The drone's winch lives in a housing split along its middle plane. Design the half opposite the drive. Positions are (rearward, up) from the line's exit.

- Drum at (186, 116): flange radius 58, with a 32 × 9 mm bearing centred 87 mm from the split.
- Sheave at (30, 132): flange radius 34, on a 16 mm pin ending 95 mm from the split.
- Hanger: flat against your outside, 97.5 mm out, screws at (-80, 0 and 80, 146).
- Half of each wall hole: fairlead neck 16 mm at (0, 0), lamp neck 20 mm at (-66, 68), both upright; socket neck 16 mm with 14 mm flats at (-120, 132), pointing forward.
- Line cutter, 52 × 54 mm, over the fairlead, 28 mm high.

The line pulls 417 N: about 210 N on the bearing, 295 N on the pin's end, and sideways at the exit when the load swings. Slack line must stay on both wheels. Outdoors, 2,000 a year.

Bearing, pin and hanger all sit in the outer wall, so the line's pull has a short way out. PA6-GF30 with 2.6 mm walls carries it, and moulding puts the seats, ribs and bosses in one piece.

- **Drum:** a boss takes the bearing with a light press in a 31.9 mm bore, up to a shoulder. Damp nylon grows by about 0.3%, or 0.1 mm here, so outdoors the press eases to a sliding fit; this shoulder and the one on the drum's shaft then keep the bearing in.
- **Sheave pin:** a boss with 3.3 mm walls and a seat 13 mm deep. The pressure on the pin averages 295 / (16 × 13) = 1.4 MPa.
- **Hanger:** three bosses for thread-forming screws, 15 mm deep.
- **Exit:** the cutter stands in a narrow snout. Two frame ribs over it run along the floor, up the wall and back under the roof, and carry the swinging load into the body.
- **Slack line:** ribs end 1 mm from the drum's and sheave's flanges. The 3 mm line can't slip through there. Straight ribs above and below the drum would alone leave about 120° of its rim bare both behind and in front, where a loose turn can fall over the flange. So two curved ribs follow the rim there, also 1 mm off, and leave only 40° open where the line runs out to the sheave.

All ribs run square to the split, so the mould opens straight. Five lugs join the halves. Five slots, 60 × 7 mm with 3 mm bars between them, open the wall by the drum. A plain 60 × 50 mm window would let a hand through to the turning drum, about 70 mm behind. For slots up to 8 mm wide, ISO 13857 asks for 20 mm to the nearest moving part; here that is the drum's shaft, 24 mm away. Rain that blows in would stand between the ribs under the drum, so the floor there has a 5 mm drain hole across the split, and a 5 mm gap at each rib's foot beside the split lets the water reach it.

The designer of the other half is asked for the same slots, ribs and gaps, and for the other half of the drain hole. There the front curved rib must leave a 20 mm way for the drive's plugs, level with the drum's axis, and its piece above them must be tied to the roof, clear of the line.

The part in CadQuery (millimetres):

```python
"""Left winch shell. x runs rearward, y up and z outward from the split; the line's exit is at (0, 234)."""

import math
import cadquery as cq

CLEAR = {3: 3.4, 4: 4.5, 5: 5.5, 6: 6.6, 8: 8.4}
PILOT = {2.9: 2.3, 3.5: 2.8, 4.8: 3.8}  # cored holes for thread-forming screws


def rect(x0, x1, y0, y1, r=0):
    return [(x0, y0, r), (x1, y0, r), (x1, y1, r), (x0, y1, r)]


BEARING_D = 32
BEARING_W = 9
WINCH_HALF, WINCH_WALL, WINCH_FLOOR = 97.5, 2.6, 302
WINCH_PLAN = [(-120, 419, 10), (-120, 345, 30), (-92, WINCH_FLOOR, 20), (112, WINCH_FLOOR, 8), (126, 270, 10), (302, 270, 24), (302, 419, 24)]
WINCH_LEVELS = [(0, 0), (80, 2), (WINCH_HALF, [10, 10, 10, 10, 10, 18, 3])]
WINCH_LUGS, WINCH_LUG_W = [(-127, 397), (0, 426), (70, 295), (200, 263), (309, 385)], 17
ROSE_AT, ROSE_R, WINCH_RIB_H, WINCH_RIBS = (56, 339), 24, 3, (290, 302, 392, 404)
SNOUT_R, SNOUT_Z = 31, 234
WINCH_SLOTS = [(244, y) for y in range(316, 357, 10)]  # too narrow for a hand
DRUM_AT = (186, 350)
DRUM_FLANGE = 58
LINE_GUARDS = (-30, 0, 30)
RIM_GUARDS = [(-60, 120), (160, 80)]  # curved ribs behind and in front of the drum: first angle and span; the line leaves above the front one
DRAIN = 5  # the drain hole's width, and the gap at each rib's foot
SHEAVE_R = 30
SHEAVE_Z = 366
LOAD_PIN_D = 16
SHEAVE_FLANGE, SHEAVE_GUARD = SHEAVE_R + 4, -26  # a rib like the drum's and the rear snout frame keep a slack line in the groove
SNOUT_FRAME = (26, 15)  # two ribs in each shell carry the snout when the load swings: their depth on the floor and on the wall
LOAD_PIN_BOSS, SOCKET_FLATS = 16, 14  # the socket's flats keep it from turning
SPOT_X = -66
WINCH_INLET = (WINCH_PLAN[0][0], 0, 366)
HANGER_SCREWS = [(x, 380) for x in (-80, 0, 80)]


def outline(corners, z=0):
    """A closed wire through the corners, rounded where they have a radius."""
    points, runs = [cq.Vector(c[0], c[1], z) for c in corners], []
    for k, (corner, p) in enumerate(zip(corners, points)):
        a, b = (points[k - 1] - p).normalized(), (points[(k + 1) % len(points)] - p).normalized()
        r, half = corner[2], a.getAngle(b) / 2
        runs.append((p + a * (r / math.tan(half)), p + (a + b).normalized() * (r / math.sin(half) - r), p + b * (r / math.tan(half))) if r else (p,))
    edges = []
    for run, following in zip(runs, runs[1:] + runs[:1]):
        if len(run) > 1:
            edges.append(cq.Edge.makeThreePointArc(*run))
        edges.append(cq.Edge.makeLine(run[-1], following[0]))
    return cq.Wire.assembleEdges(edges)


def inset(corners, by, tighter=0):
    """The counterclockwise outline with its sides moved in, all alike or each by its own amount; outer radii shrink by tighter."""
    n = len(corners)
    by = by if isinstance(by, list) else [by] * n
    inward = [cq.Vector(0, 0, 1).cross(cq.Vector(*corners[(k + 1) % n][:2]) - cq.Vector(*c[:2])).normalized() for k, c in enumerate(corners)]
    moved = []
    for k, c in enumerate(corners):
        a, b = inward[k - 1], inward[k]
        turn = a.cross(b).z
        r = max(c[2] - tighter * math.copysign(1, turn), 0.3) if c[2] else 0
        moved.append((c[0] + (by[k - 1] * b.y - by[k] * a.y) / turn, c[1] + (by[k] * a.x - by[k - 1] * b.x) / turn, r))
    return moved


def drafted(corners, z0, z1, draft=1.5):
    """The outline at z0, narrowing toward z1."""
    lean = abs(z1 - z0) * math.tan(math.radians(draft))
    return cq.Workplane(obj=cq.Solid.makeLoft([outline(corners, z0), outline(inset(corners, lean, lean), z1)], True))


def faceted(plan, levels, wall=0):
    """A cover's body, lofted through levels (z, how far each side stands in). With a wall: the room inside, open at the first level."""
    rows = [(z, by if isinstance(by, list) else [by] * len(plan)) for z, by in levels]
    if wall:
        def inner(k, side, z):
            (z0, a), (z1, b) = rows[k], rows[k + 1]
            slope = (b[side] - a[side]) / (z1 - z0)
            return a[side] + slope * (z - z0) + wall * math.hypot(1, slope)
        heights = [rows[0][0] - 1, *(z - 0.4 * wall for z, _ in rows[1:-1]), rows[-1][0] - wall]
        rows = [(z, [max(inner(i, side, z) for i in (k - 1, k) if 0 <= i < len(rows) - 1) for side in range(len(plan))]) for k, z in enumerate(heights)]
    return cq.Workplane(obj=cq.Solid.makeLoft([outline(inset(plan, by, wall), z) for z, by in rows], True))


def peg(at, d, z0, z1, draft=1):
    """A boss or core pin, d across at z0 and narrowing toward z1."""
    h = abs(z1 - z0)
    return cq.Solid.makeCone(d / 2, d / 2 - h * math.tan(math.radians(draft)), h, cq.Vector(*at, z0), cq.Vector(0, 0, z1 - z0))


def rod(at, along, d, length):
    return cq.Solid.makeCylinder(d / 2, length, cq.Vector(*at), cq.Vector(*along))


SHEAVE_AT = (SHEAVE_R, SHEAVE_Z)


def winch_body(wall=0):
    """A shell's outside or its room. y is the height, z points away from the parting."""
    snout = faceted(rect(-SNOUT_R, SNOUT_R, SNOUT_Z, 330, 5), [(0, 0), (16, 0.5), (SNOUT_R, [1, 14, 1, 14])], wall)
    return faceted(WINCH_PLAN, WINCH_LEVELS, wall).union(snout)


def shell_rib(x, y0, y1):
    """From the parting to the wall, between two heights."""
    return drafted(rect(x - 0.6, x + 0.6, *sorted((y0, y1))), 0, WINCH_HALF, -0.5).intersect(winch_body(1))


def guard_reach(flange, x):
    """Where a rib at x from a wheel's axis ends, 1 off its flanges."""
    return math.sqrt((flange + 1) ** 2 - max(abs(x) - 0.8, 0) ** 2)


def rim_rib(start, span):
    """Follows the drum's rim, 1 off its flanges, from the parting to the wall."""
    r, end = DRUM_FLANGE + 1.3, WINCH_HALF - 1
    return (
        cq.Workplane("XZ")
        .polyline([(r, 0), (r + 1.2, 0), (r + 2, end), (r - 0.8, end)])
        .close()
        .revolve(span, (0, 0, 0), (0, 1, 0))
        .rotate((0, 0, 0), (0, 0, 1), start)
        .translate((*DRUM_AT, 0))
    )


def snout_frame(x):
    """Over a wall of the snout: along the floor, up the shell's wall and back under its top."""
    (floor, wall), roof = SNOUT_FRAME, SHEAVE_Z + guard_reach(SHEAVE_FLANGE, 0)
    room = (
        cq.Workplane("YZ", origin=(x - 3, 0, 0))
        .polyline([(WINCH_FLOOR + floor, -1), (WINCH_FLOOR + floor + 1, WINCH_HALF - wall), (roof - 1, WINCH_HALF - wall), (roof, -1)])
        .close()
        .extrude(6)
        .edges("|X and >Z")
        .fillet(14)
    )
    return shell_rib(x, WINCH_FLOOR + 1, WINCH_PLAN[0][1]).cut(room)


top, inner, r = WINCH_HALF, WINCH_HALF - WINCH_WALL, WINCH_LUG_W / 2

shell = winch_body()
for x, y in WINCH_LUGS:
    shell = shell.union(drafted(rect(x - r, x + r, y - r, y + r, 5), 0, 4, 1))
shell = shell.cut(winch_body(WINCH_WALL))

# a ring with spokes stiffens the wall by the load pin
rose = (
    cq.Workplane("XZ")
    .polyline([(ROSE_R - 0.8, 0), (ROSE_R + 0.8, 0), (ROSE_R + 0.65, WINCH_RIB_H + 0.5), (ROSE_R - 0.65, WINCH_RIB_H + 0.5)])
    .close()
    .revolve(360, (0, 0, 0), (0, 1, 0))
)
spoke = drafted(rect(-ROSE_R, ROSE_R, -0.75, 0.75), 0, WINCH_RIB_H, 2)
for angle in (0, 60, 120):
    rose = rose.union(spoke.rotate((0, 0, 0), (0, 0, 1), angle))
shell = shell.union(rose.translate((*ROSE_AT, top - 0.5)))

for z in WINCH_RIBS:
    shell = shell.union(drafted(rect(140, 276, z - 0.8, z + 0.8), top - 0.5, top + WINCH_RIB_H, 2))
for at in HANGER_SCREWS:
    shell = shell.union(peg(at, 9.6, top - 1, top - 15))
shell = shell.union(peg(SHEAVE_AT, LOAD_PIN_D + 7, top - 1, top - LOAD_PIN_BOSS))

floor = WINCH_PLAN[4][1]  # the lowest, under the drum
gap = (  # lets water past the ribs' feet
    cq.Workplane(origin=(DRUM_AT[0], floor, -1))
    .box(80, WINCH_WALL + DRAIN, DRAIN + 1, centered=(True, False, False))
)
for x in LINE_GUARDS:
    for k in (-1, 1):
        rib = shell_rib(DRUM_AT[0] + x, DRUM_AT[1] + k * guard_reach(DRUM_FLANGE, x), DRUM_AT[1] + k * 90)
        shell = shell.union(rib.cut(gap))
for guard in RIM_GUARDS:
    shell = shell.union(rim_rib(*guard))
for k in (-1, 1):
    shell = shell.union(snout_frame(k * (SNOUT_R - WINCH_WALL / 2)))
shell = shell.union(shell_rib(SHEAVE_AT[0] + SHEAVE_GUARD, SHEAVE_Z + guard_reach(SHEAVE_FLANGE, SHEAVE_GUARD), WINCH_PLAN[0][1]))

shell = shell.cut(rod((0, SNOUT_Z - 2, 0), (0, 1, 0), 16.2, 8))  # fairlead
shell = shell.cut(rod((SPOT_X, WINCH_FLOOR - 3, 0), (0, 1, 0), 20.2, 9))
shell = shell.cut(rod((DRUM_AT[0] - 15, floor - 1, 0), (0, 1, 0), DRAIN, WINCH_WALL + 2))  # drain
inlet = (WINCH_INLET[0] - 2, WINCH_INLET[2], 0)
shell = shell.cut(
    cq.Workplane("YZ", origin=inlet)
    .circle(16.2 / 2)
    .extrude(8)
    .intersect(cq.Workplane(origin=inlet).box(20, 20, SOCKET_FLATS + 0.2))
)
shell = shell.cut(peg(SHEAVE_AT, LOAD_PIN_D + 0.3, top - LOAD_PIN_BOSS, inner, 0.5))

# the seat of the drum's bearing
shell = (
    shell.union(peg(DRUM_AT, BEARING_D + 6, top - 1, inner - BEARING_W - 3))
    .cut(rod((*DRUM_AT, inner - BEARING_W - 3), (0, 0, 1), BEARING_D - 0.08, BEARING_W))
    .cut(peg(DRUM_AT, BEARING_D - 3, inner - 3, inner, 1))
)

slots = (
    cq.Workplane(origin=(0, 0, inner - 0.2))
    .pushPoints(WINCH_SLOTS)
    .rect(60, 7)
    .extrude(WINCH_WALL + 0.2)
    .edges("|Z")
    .fillet(3)
)
lug_holes = cq.Workplane().pushPoints(WINCH_LUGS).circle(CLEAR[4] / 2).extrude(4)
hanger_holes = cq.Workplane(origin=(0, 0, top - 15)).pushPoints(HANGER_SCREWS).circle(PILOT[4.8] / 2).extrude(15)

result = shell.cut(slots).cut(lug_holes).cut(hanger_holes)
```
